This hub joins a robot's wheel rim to a gearmotor and also serves as its encoder target. Datum: the motor's faceplate, outboard positive.
- Shaft: 3 mm, 2.5 mm over the flat, ending at +9.3. A bush stands out to +0.6.
- The motor's holder lies inboard of 0, within 9.7 mm of the axis.
- Two reflective sensors at −3.4 look outwards from 8.8 mm off the axis, 5.8 mm apart. They need 1.5 mm of air, equal bright and dark widths, 48 edges a turn between them, and signals about a quarter period apart.
- Rim: bore 23.2 mm from 0 to +9.5, then 27 mm. A key 2.5 mm wide reaches in to 10.7 mm off the axis, from 0 to +1.5. Opposite it, a 3.4 mm radial hole at +5 gives access.
- Nothing may pass −8.
- Torque 0.064 N·m. Two a year.

The sensors look outwards, so the hub is a cup around the motor's end. I turn it from 6061, which reflects well and keeps bore and outside true to each other.

Sensors at 8.8 mm plus 1.5 mm of air give a 20.6 mm bore. Two sensors reading both edges need twelve teeth for 48 counts. Slots 2.7 mm wide leave π × 20.6/12 − 2.7 = 2.7 mm of tooth, so bright equals dark. The sensors are 38° apart against a 30° tooth pitch, a tooth and about a quarter.

One slot runs 1.8 mm deeper and takes the rim's key. The outside is 23 mm, which leaves a glue gap of 0.1 mm, and a 26.7 mm flange at +9.5 stops the rim.

A 9 mm boss holds the shaft in a blind bore whose floor, at +9.3, sets the wheel's position without a gauge. An M3 set screw at +5 bears on the flat, through a clearance hole in the cup.

CAD program (CadQuery, mm):

```python
"""Hub. z is the axle, outboard positive; z = 0 lies 3.5 outboard of the motor's faceplate."""

import cadquery as cq

TRACK = 104
HUB_D, HUB_FACE, WEB_T = 26.7, 7, 1
CROWN_D, CROWN_BORE, CROWN_END = 23, 20.6, -9.5
TEETH, SLOT_W, SLOT_DEPTH = 12, 2.7, 6  # encoder crown
KEY_L = 1.5
BOSS_D, BOSS_END, PILOT_D, PILOT_L = 9, -2, 2.9, 0.1  # the shaft's end stops on the floor of its blind bore
SET_SCREW_Z = 1.5
KEY_HOLE_D = 3.4
LEAD_IN = 0.3
KEYWAY_DEPTH = SLOT_DEPTH + KEY_L + LEAD_IN
SHAFT_D = 3
SHAFT_L = 9.3
MOTOR_X = 48.5
SHAFT_END = MOTOR_X + SHAFT_L - TRACK / 2

crown = cq.Workplane("XY", origin=(0, 0, CROWN_END))
flange = (  # the flange stops the rim
    cq.Workplane("XY", origin=(0, 0, HUB_FACE)).circle(HUB_D / 2).extrude(-WEB_T)
)
bore = crown.circle(CROWN_BORE / 2).extrude(HUB_FACE - WEB_T - CROWN_END)
boss = cq.Workplane("XY", origin=(0, 0, BOSS_END)).circle(BOSS_D / 2).extrude(HUB_FACE - BOSS_END)
pilot = cq.Workplane("XY", origin=(0, 0, SHAFT_END)).circle(PILOT_D / 2).extrude(-PILOT_L)
slots = (
    crown.polarArray(CROWN_BORE / 2, 0, 360, TEETH)
    .rect(2 * (CROWN_D - CROWN_BORE), SLOT_W)
    .extrude(SLOT_DEPTH)
)
keyway = (
    crown.center(-CROWN_BORE / 2, 0)
    .rect(2 * (CROWN_D - CROWN_BORE), SLOT_W)
    .extrude(KEYWAY_DEPTH)
)
set_screw = (  # M3 set screw
    cq.Workplane("YZ", origin=(0, 0, SET_SCREW_Z)).circle(3 / 2).extrude(BOSS_D / 2, both=True)
)
key_hole = (
    cq.Workplane("YZ", origin=(BOSS_D, 0, SET_SCREW_Z)).circle(KEY_HOLE_D / 2).extrude(HUB_D / 2)
)

hub = (
    crown.circle(CROWN_D / 2)
    .extrude(HUB_FACE - CROWN_END)
    .union(flange)
    .faces("<Z or >Z")
    .edges()
    .chamfer(LEAD_IN)
    .cut(bore)
    .union(boss)
    .copyWorkplane(cq.Workplane("YX", origin=(0, 0, BOSS_END)))
    .cskHole(SHAFT_D, SHAFT_D + 2 * LEAD_IN, 90, depth=SHAFT_END - PILOT_L - BOSS_END)
    .cut(pilot)
    .cut(slots)
    .cut(keyway)
    .cut(set_screw)
    .cut(key_hole)
)

result = hub
```
